A take-out robot's beam rests on a welded pedestal, and this is the pedestal's front side plate. Measured from the centre of the foot's underside, the foot plate's top lies at 18.6 mm and reaches 155 mm to each side. The plate that carries the beam has its underside at 328 mm and runs from 125 mm behind the centre to 715 mm ahead of it. Cross plates close the pedestal at the back and along the underside, between this plate and its partner. The beam hangs far out ahead, and its load reaches out to this plate's side, so at the foot this plate takes about 1.05 kN m in its own plane and up to 3 kN downwards. It works indoors on top of a press, whose platen carries the foot on an adapter plate, and 300 are needed a year.

The load lies in the plane of the plate, so a flat plate on edge does the job. I laser-cut it from S235, 7.94 mm thick, and weld it to its neighbours.

At the foot it is 303 mm wide. There 1.05 kN m gives 1,050,000 / (7.94 × 303² / 6), about 9 MPa, so the joint with the foot stays stiff.

Towards the front the moment falls, and the underside can rise from the throat to a short upright nose at 710 mm. The throat is the inside corner where leg and arm meet, and stress would gather in a sharp one, so I give it a 65 mm radius. The nose has 46 mm. Both are large enough for the underside's cross plate to follow as one rolled strip. The back edge leans 50 mm over its height. All edges are plain cuts, and there are no holes.

CAD program (CadQuery, mm):

```python
"""Front cheek, drawn lying flat: x runs ahead from the foot's centre, y is the height above the foot's underside, z the thickness."""

import cadquery as cq

FOOT_T = 18.6
CHEEK_T = 7.94
BEAM_Z = 345
TOP_T = 17
TOP_Z = BEAM_Z - TOP_T
HEEL, TOE, THROAT, NOSE, NAPE = (-150, FOOT_T), (153, FOOT_T), (206, 186), (710, 281), (-100, TOP_Z)
THROAT_R, NOSE_R = 65, 46

plate = (
    cq.Workplane("XY")
    .polyline([HEEL, TOE, THROAT, NOSE, (NOSE[0], TOP_Z), NAPE])
    .close()
    .extrude(CHEEK_T)
    .edges(cq.selectors.NearestToPointSelector((*THROAT, CHEEK_T / 2)))
    .fillet(THROAT_R)
    .edges(cq.selectors.NearestToPointSelector((*NOSE, CHEEK_T / 2)))
    .fillet(NOSE_R)
)

result = plate
```
